- Wheel-side half of a small gearmotor's housing; the gears are stacked into it.
- Datum: wheel axis, with z = 0 on the seam and +z to the wheel. The motor lies at -x.
- Shaft: 5.5 mm journal on the axis; its collar ends at z = 8.8.
- Gear pin: 2 mm, at x = -11.75, ending at z = 10.3, held fast here. The hub of the gear on it thrusts against this half at z = 7.4.
- Gears reach 9.4 mm from the wheel axis and 8.7 mm from the pin.
- Motor: can 20.1 mm across, 15.1 mm over flats, front at x = -26, nose 6.1 mm.
- M3 mounting screws at x = -20.5, y = ±8.75.
- Cover: 1.65 mm holes at (8.9, ±8.2) and (-24.2, ±9.3); 2 mm screws enter from this side at (-23.3, ±5.4).
- A soft strap, 0.8 mm thick with a 3.8 x 5.6 mm eye, pulls towards -x.
- Decks lie at y = ±11.5.
- Wheel load 13.5 N at z = 18.3; the other bearing is at z = -8.1.
- 40,000 a year.

Everything here opens towards the seam or the outside, so the case moulds in ABS between two plates, with 1.2 mm walls, 1 mm round the motor, and 0.6 degrees of draft. It is 22.5 mm wide, which leaves 0.25 mm to each deck. The gate therefore sits at the tip of the front ear, where its stub touches nothing.

The shaft runs directly in a 5.6 mm hole. Overhang raises the 13.5 N to 13.5 x 26.4/17.6 = 20 N, about 4 MPa on the 0.9 mm left beside the lead-in.

An inner boss grips the gear pin 0.03 mm tight. The pin ends beyond the outer face, so a 4 mm peg outside covers it.

Half a neck holds the motor. Four ribs bite 0.04 mm into the can's place, which centres it without a tight pocket. The strap hooks under a 1 mm lip, and the core forms that lip through a window below it. Four 1.6 mm pegs line up the cover.

The part in CadQuery (millimetres):

```python
"""Gearbox case. The half on the wheel's side, into which the gears are stacked."""

from math import asin, cos, radians, sin, tan
import cadquery as cq

BOX_FRONT, BOX_REAR, BOX_W, BOX_R = 11.4, -26, 22.5, 5
OUTER_H, INNER_H, WALL, DRAFT, EDGE_R = 10.1, 8.7, 1.2, 0.6, 0.5
BOLT_X, BOLT_PITCH, BOLT_HOLE, BOLT_BOSS = -20.5, 17.5, 3.1, 5.2  # the TT gearmotor's standard mounting holes
CASE_SCREW_X, CASE_SCREW_Y, CASE_SCREW_BOSS = -23.3, 5.4, 4.2
HEAD_SEAT_D = 3.7
HEAD_SEAT_H = 1.6
TAPPER_HOLE = 2.2
PEG_D = 1.6
PEG_H = 2
PEG_POST = 2.2
FRONT_PEG, REAR_PEG = (8.9, 8.2), (-24.2, 9.3)
NECK_END, NECK_W, NECK_PLAY = -37.6, 22.3, 0.2
CRUSH_D, CRUSH, CRUSH_Y, CRUSH_ANGLE, CRUSH_LEAD = 1, 0.04, 4.5, 44, 1.5  # ribs in the neck that grip the motor's can
EAR_L, EAR_W, EAR_T, EAR_HOLE = 5, 5, 2.6, 2.8  # the spare mounting ear at the front
LOCATOR_D, LOCATOR_H = 4, 1.8
LUG_X, LUG_L, LUG_W, LUG_H, LUG_RAMP, LIP_L, LIP_T = -30.9, 1.6, 5.2, 2.3, 1.6, 1, 1.2  # the hooks for the strap
LEAD_IN = 0.3
MODULE = 0.5
CROWN_PINION, FIRST_WHEEL = 11, 36  # teeth
PIN_X = -MODULE * (CROWN_PINION + FIRST_WHEEL) / 2
PIN_D, PIN_L, PIN_Z = 2, 18, -7.7  # an ISO 2338 dowel, pressed into both halves
CASE_PIN_BOSS = 4.6
RUN, SLIP, PRESS = 0.1, 0.1, 0.03  # running fit, slip fit, press fit
CROWN_TOP = 7.4
JOURNAL_D = 5.5
JOURNAL_OUT = 0.5
CAN_D = 20.1
CAN_FLATS = 15.1
NOSE_D = 6.1


def both_sides(*points):
    return [(x, side * y) for x, y in points for side in (1, -1)]


def polar(radius, angle):
    return radius * cos(angle), radius * sin(angle)


def placed(body, points, plane="XY"):
    """Copies of a body at points of a plane, its z along the plane's normal."""
    return cq.Workplane(plane).pushPoints(points).eachpoint(lambda loc: body.val().moved(loc), True)


def turned(*points):
    """A solid of revolution about z, from its (r, z) corners."""
    return cq.Workplane("XZ").polyline(points).close().revolve(360, (0, 0, 0), (0, 1, 0))


def boss(d, root, tip):
    """A drafted round boss, d across at its tip."""
    return turned((0, root), (d / 2 + abs(tip - root) * tan(radians(DRAFT)), root), (d / 2, tip), (0, tip))


def bore(d, mouth, floor, lead=LEAD_IN):
    """What a core pin takes away: a hole with a lead-in at its mouth."""
    way = 1 if floor > mouth else -1
    return turned((0, mouth), (d / 2 + lead, mouth), (d / 2, mouth + way * lead), (d / 2, floor), (0, floor))


BOLTS = both_sides((BOLT_X, BOLT_PITCH / 2))
CASE_SCREWS = both_sides((CASE_SCREW_X, CASE_SCREW_Y))
PEGS = both_sides(FRONT_PEG, REAR_PEG)


def box_body(height, inset=0):
    """The drafted box of a case half, standing on the seam; with an inset, what lies that far inside it."""
    plan = (
        cq.Sketch()
        .rect(BOX_FRONT - BOX_REAR - 2 * inset, BOX_W - 2 * inset)
        .vertices(">X")
        .fillet(BOX_R - inset)
        .reset()
    )
    return (
        cq.Workplane("XY", origin=((BOX_FRONT + BOX_REAR) / 2, 0, 0))
        .placeSketch(plan)
        .extrude(height - inset, taper=DRAFT)
    )


def neck_body(d, flats, start, end):
    """Half of a flat-sided barrel along x, standing on the seam."""
    r, angle = d / 2, asin(flats / d)
    (mid_y, mid_z), (top_y, top_z) = polar(r, angle / 2), polar(r, angle)
    return (
        cq.Workplane("YZ", origin=(start, 0, 0))
        .moveTo(r, 0)
        .threePointArc((mid_y, mid_z), (top_y, top_z))
        .lineTo(-top_y, top_z)
        .threePointArc((-mid_y, mid_z), (-r, 0))
        .close()
        .extrude(end - start)
    )


def side_profile(width, *points):
    """A prism across the case, width wide, from its (x, z) corners."""
    return cq.Workplane("XZ", origin=(0, width / 2, 0)).polyline(points).close().extrude(width)


def lug_window(top):
    """The opening under the lug's lip, through which the core forms the hook."""
    return cq.Workplane("XY", origin=(LUG_X + LIP_L / 2, 0, 0)).box(LIP_L, LUG_W, top, centered=(True, True, False))


def crush_rib():
    """A round rib along the neck, with a lead-in at the neck's mouth."""
    r, start, end = CRUSH_D / 2, NECK_END + LEAD_IN, BOX_REAR + WALL / 2
    return turned((0, start), (r - LEAD_IN, start), (r, start + CRUSH_LEAD), (r, end), (0, end))


def case_half(height, corner_post):
    """What both halves share, drawn on +z: shell, neck, strap lug, bosses, journal and bolt holes."""
    lean, floor = tan(radians(DRAFT)), height - WALL
    seat = BOX_REAR + CAN_FLATS / 2 * lean
    half = box_body(height).faces(">Z").edges().fillet(EDGE_R)
    half = half.union(neck_body(NECK_W, 2 * INNER_H, NECK_END, BOX_REAR + WALL / 2))
    # draft on the neck's end
    half = half.cut(side_profile(2 * BOX_W, (NECK_END, 0), (NECK_END + height * lean, height), (NECK_END - 1, height), (NECK_END - 1, 0)))
    room = box_body(height, WALL).faces(">Z").edges().fillet(WALL / 3)
    half = half.cut(room)
    for places, d in ((BOLTS, BOLT_BOSS), (CASE_SCREWS, CASE_SCREW_BOSS), (both_sides(FRONT_PEG), corner_post)):
        for x, y in places:
            post = boss(d, floor + WALL / 2, 0).translate((x, y, 0))
            half = half.union(post.intersect(box_body(height, WALL / 2)))
    for side in (1, -1):  # the corners behind the bosses are filled
        inside, outside = side * CASE_SCREW_Y, side * (BOX_W - WALL) / 2
        corner = (
            cq.Workplane("XY")
            .polyline([(BOX_REAR + WALL / 2, inside), (CASE_SCREW_X, inside), (BOLT_X, side * BOLT_PITCH / 2), (BOLT_X, outside), (BOX_REAR + WALL / 2, outside)])
            .close()
            .extrude(floor)
        )
        half = half.union(corner)
    # the motor's pocket
    pocket = neck_body(CAN_D + NECK_PLAY, CAN_FLATS + NECK_PLAY, NECK_END - 1, seat).cut(
        side_profile(2 * BOX_W, (seat, 0), (seat + 1, 0), (seat + 1, height), (seat - height * lean, height))
    )
    half = half.cut(pocket)
    half = half.cut(cq.Workplane("YZ", origin=(BOX_REAR - 2 * WALL, 0, 0)).circle((NOSE_D + SLIP) / 2).extrude(4 * WALL))
    can_r, rib_r = CAN_D / 2, CRUSH_D / 2 - CRUSH
    ribs = [(CRUSH_Y, CAN_FLATS / 2 + rib_r), polar(can_r + rib_r, radians(CRUSH_ANGLE))]
    half = half.union(placed(crush_rib(), [(side * y, z) for y, z in ribs for side in (1, -1)], "YZ"))
    # lug for the strap: ramp, post and lip
    top = INNER_H + LUG_H
    lug = side_profile(
        LUG_W,
        (LUG_X - LUG_L - LUG_RAMP, INNER_H),
        (LUG_X, INNER_H),
        (LUG_X, top - LIP_T),
        (LUG_X + LIP_L, top - LIP_T),
        (LUG_X + LIP_L, top),
        (LUG_X - LUG_L, top),
    )
    half = half.union(lug.faces(">Z").edges("|Y").fillet(EDGE_R))
    half = half.cut(lug_window(INNER_H))
    half = half.cut(bore(JOURNAL_D + RUN, floor, height))
    half = half.cut(boss(JOURNAL_D + RUN, floor, height + JOURNAL_OUT))  # the same draft as the journal's
    return half.cut(placed(boss(BOLT_HOLE, 0, height), BOLTS))


ear = (
    cq.Workplane("XY", origin=(BOX_FRONT + (EAR_L - WALL / 2) / 2, 0, 0))
    .placeSketch(cq.Sketch().rect(EAR_L + WALL / 2, EAR_W).vertices().fillet(EDGE_R).reset())
    .extrude(EAR_T, taper=DRAFT)
)
ear_hole = cq.Workplane("XY", origin=(BOX_FRONT + EAR_L / 2, 0, 0)).circle(EAR_HOLE / 2).extrude(EAR_T)
locator = boss(LOCATOR_D, OUTER_H, OUTER_H + LOCATOR_H).faces(">Z").edges().fillet(EDGE_R)
peg = turned((0, 0), (PEG_D / 2, 0), (PEG_D / 2, LEAD_IN - PEG_H), (PEG_D / 2 - LEAD_IN, -PEG_H), (0, -PEG_H))

case = (
    case_half(OUTER_H, PEG_POST)
    .union(ear)
    .cut(ear_hole)
    .union(locator.translate((PIN_X, 0, 0)))
    .union(boss(CASE_PIN_BOSS, OUTER_H - WALL, CROWN_TOP).translate((PIN_X, 0, 0)))
    .cut(bore(PIN_D - PRESS, CROWN_TOP, PIN_Z + PIN_L).translate((PIN_X, 0, 0)))
    .union(placed(peg, PEGS))
    .cut(placed(boss(TAPPER_HOLE, 0, OUTER_H - HEAD_SEAT_H), CASE_SCREWS))
    .cut(placed(boss(HEAD_SEAT_D, OUTER_H, OUTER_H - HEAD_SEAT_H), CASE_SCREWS))
)

result = case
```
